Crews fill a drone's 10 litre spray tank from a can, through a screw cap. The tank comes without a thread, and this piece adds it. Heights are from the tank's outer face.

- Tank: HDPE, 3 mm wall, with a 74 mm round hole in a flat deck.
- Cap: M80 x 3 inside, with a skirt 21 mm deep. Its thread starts 6 mm below its sealing face.
- Gasket in the cap: 1.6 mm thick when squeezed, out to 80.6 mm.
- Clear opening: at least 60 mm.
- The joint to the tank is permanent and tight against pesticide and fertiliser.
- Load: a cap tightened hard by hand, several times an hour.
- 500 a year.

A permanent, tight joint to an HDPE tank calls for a neck of the same plastic, because HDPE welds to itself and hardly takes glue. The neck is round, so it can be spin-welded. At 500 a year I turn it and cut its thread, which saves a mould.

A flange 88 mm across and 2 mm thick lies on the deck as the weld's face. Below it, a 73.9 mm spigot centres the neck in the 74 mm hole and ends flush with the tank's inside.

The bore is 68 mm, wider than asked. It leaves 3.9 mm of wall under the thread, and a mouth of the same width for the gasket.

At 22 mm high, the neck lets the gasket close before the cap's skirt touches the flange, with 0.6 mm to spare. The M80 x 3 thread runs from the mouth down to 8 mm and engages for about three turns. A relief below it gives the tool a way out.

CAD program (CadQuery, mm):

```python
"""Filler neck."""

import cadquery as cq

PLAY = 0.1  # on the diameter of bonded, clamped and piloted seats
TANK_WALL = 3
FILLER_D = 80
FILLER_H = 22
FILLER_PITCH = 3
FILLER_HOLE = 68
NECK_FLANGE = 4
NECK_FLANGE_T = 2
NECK_SPIGOT = 3


def neck_outline(d, pitch, height, bore):
    """From the mouth down the outside; z = 0 lies on the tank's wall."""
    root, spigot, flange, relief = d / 2 - 0.7 * pitch, bore / 2 + NECK_SPIGOT - PLAY / 2, d / 2 + NECK_FLANGE, NECK_FLANGE_T + 2 * pitch
    return [(root, height), (d / 2, height - 0.7 * pitch), (d / 2, relief), (root, relief), (root, NECK_FLANGE_T), (flange, NECK_FLANGE_T), (flange, 0), (spigot, 0), (spigot, -TANK_WALL)]


def neck(d, pitch, height, bore):
    return (
        cq.Workplane("XZ")
        .polyline([(bore / 2, height), *neck_outline(d, pitch, height, bore), (bore / 2, -TANK_WALL)])
        .close()
        .revolve(360, (0, 0, 0), (0, 1, 0))
    )


FILLER_NECK = (FILLER_D, FILLER_PITCH, FILLER_H, FILLER_HOLE)

result = neck(*FILLER_NECK)
```
